Between a steel pedestal head and four floor panels goes a soft part that seats the panels, locates their corners and drains static. The head has four flat lobes, 42.5 mm in radius and 4 mm thick, with 4 mm holes on their centrelines at 13 mm from the axis, closed underneath by the pedestal's flange; an earth screw may stand 1.7 mm proud at 35 mm on any of them. At 45 degrees to the lobes, four beams 28 mm wide end 33 mm from the axis. Panel undersides lie 3 mm above the head. Their lower edges run 1.8 mm each side of the beams' centrelines, and the panel sides lean over those lines by 3 degrees as they rise. Fitters lower panels by hand, indoors; 800,000 a year.

A carbon-filled PVC moulding does all three jobs. The pad is 3 mm thick and 45 mm in radius, with notches 29 mm wide that clear each beam by 0.5 mm at its sides and end.

Four lugs stand on the beams' centrelines, between the panels. They are 2.4 mm thick, 13 mm long and 5 mm high, and their 3 degree draft runs parallel to the panel sides, leaving a gap of 0.58 mm on each side. The tops narrow to 0.5 mm, so a panel 1.5 mm out of place still slides in. The root radius is only 0.3 mm, to stay clear of the panels, which can shift 0.29 mm before they meet it.

Four pegs push into the head by hand. Each has a 3.5 mm core with four thin ribs measuring 4.1 mm across, which crush in the 4 mm hole; they are 3.5 mm long and stay within the plate. A 7 mm hole in every lobe clears the earth screw. A skirt 1.8 mm thick covers the lobes' rims.

The part in CadQuery (millimetres):

```python
"""Head gasket."""

from math import radians, tan
import cadquery as cq

ARM_W = 19
SLOT_W = 5
PEG_R, PEG_HOLE = 13, 4  # the head's holes, on the lobes' centrelines
LOBE_ANGLE = 45  # from the lobes, which lie on X and Y, to the beams
STRINGER_T = 2
STRINGER_END = 33
STRIP_T = 1  # a hard strip on top of each beam, level with the pad, so that the panels' edges bear on the beams
GASKET_R, GASKET_HOLE = 45, 15
LOBE_HOLE_R, LOBE_HOLE = 35, 7
GASKET_T = STRINGER_T + STRIP_T
NOTCH_W, NOTCH_ROOT = ARM_W + 2 * SLOT_W, STRINGER_END - 0.5
SKIRT_T, SKIRT_H = 1.8, 4.5
LUG_R, LUG_L, LUG_T, LUG_H, LUG_DRAFT = 18, 13, 2.4, 5, 3
LUG_TIP, LUG_SLOPE = 0.5, 25  # the lugs' pointed tops lead the panel in
LUG_ROOT = 0.3  # stays clear of the panels' edges
PEG_D, PEG_L, PEG_LEAD = PEG_HOLE + 0.1, 3.5, 0.5  # pushed into the head plate by hand
RIB_W, RIB_H = 0.6, 0.3  # each peg grips by four crush ribs
DRAFT, ROOT_R = 1, 0.6

roof_w = LUG_TIP / 2 + LUG_H * tan(radians(LUG_SLOPE))
roof = (
    cq.Workplane("YZ")
    .polyline([(-roof_w, 0), (roof_w, 0), (LUG_TIP / 2, LUG_H), (-LUG_TIP / 2, LUG_H)])
    .close()
    .extrude(LUG_L, both=True)
)
lug = cq.Workplane("XY").rect(LUG_L, LUG_T).extrude(LUG_H, taper=LUG_DRAFT).intersect(roof)

ribs = (
    cq.Sketch()
    .circle(PEG_D / 2 - RIB_H)
    .rect(2 * PEG_D, RIB_W)
    .rect(RIB_W, 2 * PEG_D)
    .clean()
)
peg = (
    cq.Workplane("XY")
    .circle(PEG_D / 2)
    .extrude(-PEG_L)
    .faces("<Z")
    .edges()
    .chamfer(PEG_LEAD)
    .intersect(cq.Workplane("XY").placeSketch(ribs).extrude(-PEG_L))
)

pad = (
    cq.Sketch()
    .circle(GASKET_R)
    .parray(GASKET_R, LOBE_ANGLE, 360, 4)
    .rect(2 * (GASKET_R - NOTCH_ROOT), NOTCH_W, mode="s")
    .reset()
    .clean()
    .vertices(
        cq.selectors.BoxSelector((-LOBE_HOLE_R, -LOBE_HOLE_R, -1), (LOBE_HOLE_R, LOBE_HOLE_R, 1))
    )
    .fillet(ROOT_R)
    .reset()
)

# skirt round each lobe
skirt = (
    cq.Workplane("XY")
    .placeSketch(pad)
    .extrude(-SKIRT_H, taper=DRAFT)
    .cut(cq.Workplane("XY").circle(GASKET_R - SKIRT_T).extrude(-SKIRT_H, taper=-DRAFT))
)

# lugs locate the panels' corners
lugs = (
    cq.Workplane("XY", origin=(0, 0, GASKET_T))
    .polarArray(LUG_R, LOBE_ANGLE, 360, 4)
    .eachpoint(lambda loc: lug.val().moved(loc))
)
pegs = (
    cq.Workplane("XY")
    .polarArray(PEG_R, 0, 360, 4)
    .eachpoint(lambda loc: peg.val().moved(loc))
)
holes = (
    cq.Workplane("XY", origin=(0, 0, GASKET_T))
    .circle(GASKET_HOLE / 2)
    .polarArray(LOBE_HOLE_R, 0, 360, 4)
    .circle(LOBE_HOLE / 2)
    .extrude(-GASKET_T, taper=DRAFT)
)

gasket = (
    cq.Workplane("XY")
    .placeSketch(pad)
    .extrude(GASKET_T, taper=DRAFT)
    .union(skirt)
    .union(lugs)
    .edges(
        cq.selectors.BoxSelector(
            (-LUG_R, -LUG_R, GASKET_T - 0.01), (LUG_R, LUG_R, GASKET_T + 0.01)
        )
    )
    .fillet(LUG_ROOT)
    .union(pegs)
    .cut(holes)
)

result = gasket
```
